Mount a robot's air instruments where an operator standing behind it can read and reach them. Datum: centre line, rear faces of two posts, and the posts' tops. The posts are 25.4 mm square, at 184.15 mm either side, with a slot for M6 nuts in their rear faces. Seen from above, the panel carries a regulator (20 mm neck, 36 mm body), two gauges (40 mm neck, 48 mm bezel), a toggle switch (6 mm neck) and a pressure switch (38 x 74 mm, two M4 threads 54 apart, its 12 mm port between them). A five-way air block, 90 x 20 x 20 mm with two M4 threads 50 apart, goes below. Stay within 100 mm behind the posts, where a lid swings up, and 49 mm above their tops. Someone will lean on it: 100 N at the edge. Yearly need: one.

One sheet with one fold gives both faces: a level top for reading and an upright flange for the posts. It is 3.2 mm 5052-H32, laser cut with every hole, then bent.

It is 393.7 mm long, flush with the posts' outer faces, so all instruments stand in one row. The top is 90 mm deep. The pressure switch, the deepest at 74 mm, fits within it, and the gauges' bezels stay 17 mm apart. The air block screws to the flange beneath the top, where its tubes are short.

The flange is 70 mm high, and its two 6.6 mm holes lie 13 mm above its lower edge. Leaning on the rear edge of the top pries the flange about its lower edge: 100 x 90 / 13 = 690 N, or 350 N for each M6 screw. Leaning at one end puts nearly all 690 N on that end's screw, which is still little.

The model, in CadQuery:

```python
"""Dashboard. Its origin lies on its top, on the centre line, in the plane of the posts' rear faces and 38.6 above the posts' tops.

y points back and z up. DASH_TOP, DASH_LOW, DASH_SCREW_Z and AIR_BLOCK_Z are heights above the floor.
"""

import cadquery as cq

THIN = 3.2
CLEAR = {2: 2.4, 3: 3.4, 4: 4.5, 5: 5.5, 6: 6.6, 8: 9}
BEND_R = 4
RAIL = 25.4
HALF = RAIL / 2
POST_X = 184.15
POST_FACE = POST_X + HALF
DASH_TOP, DASH_DEEP, DASH_LOW, DASH_SCREW_Z = 560, 90, 490, 503
DASH_HOLES = {"regulator": (-39, 62, 20.5), "store gauge": (40, 55, 41), "work gauge": (105, 55, 41), "switch": (160, 55, 6.2)}
PRESSURE_SWITCH_AT, PRESSURE_SWITCH_SCREWS, PRESSURE_PORT = (-161, 46), 54, 14
AIR_BLOCK_X, AIR_BLOCK_Z, AIR_BLOCK_SCREWS = -100, DASH_TOP - THIN - 24, 50

TOP = cq.Workplane("XY")
FRONT = cq.Workplane("XZ")
BEND_OUT = BEND_R + THIN

part = (
    cq.Workplane("YZ")
    .moveTo(0, DASH_LOW - DASH_TOP)
    .lineTo(0, -BEND_OUT)
    .tangentArcPoint((BEND_OUT, 0), relative=False)
    .lineTo(DASH_DEEP, 0)
    .lineTo(DASH_DEEP, -THIN)
    .lineTo(BEND_OUT, -THIN)
    .tangentArcPoint((THIN, -BEND_OUT), relative=False)
    .lineTo(THIN, DASH_LOW - DASH_TOP)
    .close()
    .extrude(POST_FACE, both=True)
)

part = (
    part.copyWorkplane(FRONT)
    .pushPoints([(s * POST_X, DASH_SCREW_Z - DASH_TOP) for s in (1, -1)])
    .hole(CLEAR[6], THIN)
)

for x, y, d in DASH_HOLES.values():
    part = part.copyWorkplane(TOP).pushPoints([(x, y)]).hole(d, THIN)

part = (
    part.copyWorkplane(TOP)
    .center(*PRESSURE_SWITCH_AT)
    .pushPoints([(0, s * PRESSURE_SWITCH_SCREWS / 2) for s in (-1, 1)])
    .hole(CLEAR[4], THIN)
)
part = part.copyWorkplane(TOP).pushPoints([PRESSURE_SWITCH_AT]).hole(PRESSURE_PORT, THIN)

part = (
    part.copyWorkplane(FRONT)
    .pushPoints([(AIR_BLOCK_X + s * AIR_BLOCK_SCREWS / 2, AIR_BLOCK_Z - DASH_TOP) for s in (-1, 1)])
    .hole(CLEAR[4], THIN)
)

result = part
```
